- Bolts the top of a pod's door to its frame; two per door, 100,000 a year.
- Datum: the driving cam's axis, with the arm pointing up; heights from the door's inner face.
- Cam track: 5.3 wide, at heights 7.6 to 10.6. It moves its follower from radius 18.3 to 28, with 98 N where the track is steepest.
- Guides 20.3 wide at 52 from the axis and at the door's rim. Room in height: 11 to 15.3.
- Withdrawn, the tip must stay inside the rim, at 153.5.
- Latched, it enters a frame pocket 24 wide that starts at 154.8, and bears outwards on two ribs there, at height 15 and 7 either side of the middle.
- It has to catch a door that stands 2 too far out and draw it in. Then it holds about 41 N.
- No grease.

An arm that slides dry against PEEK and PC suits acetal. At this number it is moulded, parted at its flat underside.

From pin to tip it measures 153 − 18.3 = 134.7, so the withdrawn tip lies 0.5 inside the rim, and the latched one reaches 162.7. It is 20 wide and 4 thick, with 0.3 of play in its guides.

The tip's outer face has a ramp in two stages: 2.4 deep at the end, 1.1 after 1.8, and nothing after 6. The steep part catches the door and the shallow part pulls it in. About 2 of flat then bears on the ribs, so the door's push can't drive the arm back.

Where the track is steepest, the 5 mm pin carries 98 N about 1.8 from its root: 176 / 12.3 = 14 MPa, which acetal bears easily. Pockets 1.5 deep between three ribs keep the section even.

The part in CadQuery (millimetres):

```python
"""Upper latch arm. The origin is on its pin's axis, 18.3 (withdrawn) to 28 (latched) above the cam's; y runs to the tip, z from the door's inner face."""

from math import radians, sqrt, tan
import cadquery as cq

DRAFT = 1
FIT_DRAFT = 0.6
CAM_Z = 7.6
TRACK_R, TRACK_OFFSET, FOLLOWER_D = 20, 8, 5
ARM_Z = 11
ARM_T = 4
TIP_Y = 153
ARM_W, TIP_W = (20, 16), (20, 28)  # upper and lower arms differ, so that a door that is upside down can't be latched
RAMP = [(0, 2.4), (1.8, 1.1), (6, 0)]  # back from the tip, and depth: a lead-in, then a flat wedge
FOLLOWER_IN = sqrt(TRACK_R**2 - TRACK_OFFSET**2)


def both_sides(points):
    """An outline that is symmetric about x = 0, from its right half."""
    return [*points, *[(-x, y) for x, y in reversed(points)]]


def boss(d, z0, z1, draft=DRAFT):
    """A round boss or pocket, d across at z0, that narrows toward z1."""
    height = abs(z1 - z0)
    cone = cq.Solid.makeCone(
        d / 2,
        d / 2 - height * tan(radians(draft)),
        height,
        pnt=cq.Vector(0, 0, z0),
        dir=cq.Vector(0, 0, 1 if z1 > z0 else -1),
    )
    return cq.Workplane(obj=cone)


lower = False

tip, top, shank, end = TIP_Y - FOLLOWER_IN, ARM_Z + ARM_T, ARM_W[lower], TIP_W[lower]
side = [(4.5, -4.5), (shank / 2, 10), *[(shank / 2, tip - 50), (end / 2, tip - 30)] * lower, (end / 2, tip)]
outline = both_sides(side)

arm = cq.Workplane("XY", origin=(0, 0, ARM_Z)).polyline(outline).close().extrude(ARM_T, taper=DRAFT)

# cored out between three ribs
middle = cq.Workplane("XY", origin=(0, tip / 2 - 2, top))
core = (
    cq.Workplane("XY", origin=(0, 0, top))
    .polyline(outline)
    .close()
    .offset2D(-1.6)
    .extrude(-1.5)
    .intersect(middle.rect(end, tip - 16).extrude(-1.5))
    .cut(middle.rect(1.6, tip).extrude(-1.5))
)
arm = arm.cut(core)

# draws the door onto its gasket
ramp = (
    cq.Workplane("YZ")
    .polyline([*[(tip - y, top - z) for y, z in RAMP], (tip, top)])
    .close()
    .extrude(end, both=True)
)
arm = arm.cut(ramp)

arm = arm.union(boss(FOLLOWER_D, ARM_Z, CAM_Z + 0.2, draft=FIT_DRAFT))
arm = arm.cut(boss(2.4, top, ARM_Z))

result = arm
```
